This is the body of a mower's petrol tank, which lies across the machine; a plate closes each end. Positions are from the middle of its length.

- Holds at least 4.5 litres.
- It lies between frame rails 730 mm apart. Fore and aft there are 75 mm, between bolt heads behind and a cover that moves up and down in front.
- Filler neck, 42 mm outside and 34 inside, on top, 290 mm to the left.
- Two outlet bosses, 24 mm outside with a 10 mm bore, underneath, 285 mm to each side.
- The mower works on 35 degree banks in every direction, and fuel must reach an outlet.
- Vibration, rain, thrown stones.
- 200 a year.

The gap is long and narrow, and so is the tank. A length of 60 × 150 × 2 mm steel tube fits it without a mould or a long seam: saw it, drill four holes, weld on the ends and fittings. The 60 mm leaves about 15 mm of the gap free for the moving cover and for tolerances.

Inside it measures 56 × 146 mm. At 660 mm long it holds 5.4 litres and leaves room between the rails for the mounts.

Across a bank the fuel runs to the low end. Each outlet is 45 mm from its end, so at 35 degrees only a wedge of 45 × 31 / 2 × 56 mm³, about 40 ml, can't reach it. One outlet in the middle would run dry with much of the fuel still in the tank. With the mower facing straight up or down a bank, both outlets lie 28 mm from the low wall, and a wedge of 28 × 19.6 / 2 × 660 mm³, about 180 ml, stays behind. The holes match the bores of neck and bosses, 34 and 10 mm, so no ledge holds dirt.

To breathe on every bank, the tank needs a vent near each end. One is in the filler cap, where a float valve shuts it when fuel gets there. With the left end low at 35 degrees, that happens whenever the tank holds more than about 1.6 litres; with this vent alone, no air would then replace the fuel drawn off, and the engine would starve. So there is a 10 mm hole on top, 285 mm to the right, for a second vent, which is then at the high end.

Two pieces for that hole are asked of the fittings' designer: a third boss like the outlets', 24 mm outside with a 10 mm bore, and a vent with its own float valve to screw into it. The valve must stay open at 35 degrees until fuel lifts its float, and must also shut when the mower rolls over, where a plain float would let petrol run out near the hot engine. Its mouth must point down, out of the rain.

CAD program (FreeCAD, mm):

```python
"""Tank."""

import FreeCAD as App
import Part
from FreeCAD import Vector

SIDES = (-1, 1)  # right, left
TUBE_R = 5
TANK = (60, 150, 2)
TANK_HALF = 330
FILLER_Y = 290
FILLER_BORE = 34
OUTLET_Y = 285
OUTLET_D = 10
VENT_Y = -285  # the second vent, at the other end from the filler cap's
VENT_D = 10
UP = Vector(0, 0, 1)
DOWN = Vector(0, 0, -1)


def bore(d, at, way, length):
    """The drill for a hole from a point, along a direction."""
    return Part.makeCylinder(d / 2, length, Vector(*at), way)


def rounded_bar(w, h, r, half):
    """A bar along X, centred on the origin, with its long edges rounded."""
    bar = Part.makeBox(2 * half, w, h, Vector(-half, -w / 2, -h / 2))
    return bar.makeFillet(r, [e for e in bar.Edges if e.BoundBox.XLength > half])


def tube(size, half):
    w, h, wall = size
    r = min(TUBE_R, 2 * wall)
    outer = rounded_bar(w, h, r, half)
    inner = rounded_bar(w - 2 * wall, h - 2 * wall, r - wall, half)
    return outer.cut(inner)


tank = tube(TANK, TANK_HALF)
tank = tank.cut(bore(FILLER_BORE, (FILLER_Y, 0, TANK[1] / 2), DOWN, TANK[2]))
tank = tank.cut(bore(VENT_D, (VENT_Y, 0, TANK[1] / 2), DOWN, TANK[2]))
for s in SIDES:
    tank = tank.cut(bore(OUTLET_D, (s * OUTLET_Y, 0, -TANK[1] / 2), UP, TANK[2]))

result = tank
Part.show(result)
```
